One of two supports that hold a parcel locker off the back of a robot; this is the left one, 1,000 a year.

Measure from the robot's middle plane, the locker's underside, and the ends of the frame's spacers. Two spacers, 10 mm in diameter with M5 threads, face backwards 90 mm to the left, 20 and 75 mm below the locker. The locker has two M5 studs pointing down, also 90 mm to the left, 37.5 and 142.5 mm behind the spacers' ends; the locker itself reaches from 2.5 to 177.5 mm behind.

With 10 kg pushed to this side, the support carries 110 N, 90 mm behind the spacers. Double that for thresholds. Goods stand on a tray underneath, so stay within 100 mm of the locker's underside.

Doubled for bumps, the load is 220 N at 90 mm, or 19.8 N m. I fold a gusset from laser-cut S235: an upright web, a flange against the spacers and a flange under the locker. Two bends do it, with no weld.

The web is 88 mm deep at the spacers and tapers towards the rear, which leaves room for goods. It is hardly stressed. The flange on the spacers settles the thickness. It bears only on the spacers' ends, 55 mm apart, so the upper screw pulls with some 360 N, its head's edge roughly 9 mm from the web. Over about 30 mm of flange, 2 mm sheet sees 165 MPa, against a yield of 235; 1.5 mm would see 290 and stay bent.

The top flange runs back to 160 mm, past the rear stud. The corner where both bends would meet is left open, so each folds freely. All four holes are 5.5 mm. White powder coat covers it.

CAD program (build123d, mm):

```python
"""Left locker bracket."""

from build123d import *

CLEAR = {3: 3.4, 4: 4.5, 5: 5.5, 6: 6.6, 10: 10.5}
SEAM = 0.5
BACK_Y = 12
UPRIGHT_X = 90
LOCKER_SPACER_Z = (365, 420)
LOCKER_Z = (440, 624)
STUD_Y, BRACKET_T, BRACKET_X, BRACKET_H, BRACKET_L = (50, 155), 2, 106, 88, 160
UP = (0, 0, 1)
DOWN = (0, 0, -1)
AFT = (0, 1, 0)


def bent(plane, points, t, r):
    """Section of a sheet of thickness t whose middle follows the points, bent at inner radius r."""
    points = [Vector(p) for p in points]
    ways = [(b - a).normalized() for a, b in zip(points, points[1:])]
    sides, rounds = ([], []), []
    for p, a, b in zip(points, [ways[0], *ways], [*ways, ways[-1]]):
        out, turn = Vector(UP).cross(a + b) * (t / 2 / (1 + a.dot(b))), a.cross(b).Z
        for side, sign in zip(sides, (1, -1)):
            side.append(p + out * sign)
            if abs(turn) > 0.01:
                rounds.append((side[-1], r if turn * sign > 0 else r + t))
    section = Face(Wire.make_polygon(sides[1] + sides[0][::-1]))
    for p, radius in rounds:
        section = section.fillet_2d(radius, [section.vertices().sort_by_distance(p)[0]])
    return plane * section


side = 1

t, x, inner, clear = BRACKET_T, side * (BRACKET_X - BRACKET_T / 2), side * (UPRIGHT_X - 11), 4 * BRACKET_T
with BuildPart() as bracket:
    extrude(bent(Plane.XY.offset(-clear), [(inner, t / 2), (x, t / 2), (x, clear)], t, t), amount=BRACKET_H - clear, dir=DOWN)
    extrude(bent(Plane.XZ.offset(-clear), [(inner, -t / 2), (x, -t / 2), (x, -clear)], t, t), amount=BRACKET_L - clear, dir=AFT)
    with BuildSketch(Plane.YZ.offset(x)):
        Polygon((clear, -clear), (clear, -BRACKET_H), (2 * clear, -BRACKET_H), (BRACKET_L, -2 * clear), (BRACKET_L, -clear), align=None)
    extrude(amount=t / 2, both=True)
    with Locations(*[(side * UPRIGHT_X, y - BACK_Y - SEAM) for y in STUD_Y]):
        Hole(CLEAR[5] / 2)
    with Locations(*[Location((side * UPRIGHT_X, 0, z - LOCKER_Z[0]), (90, 0, 0)) for z in LOCKER_SPACER_Z]):
        Hole(CLEAR[5] / 2)

result = bracket.part
```
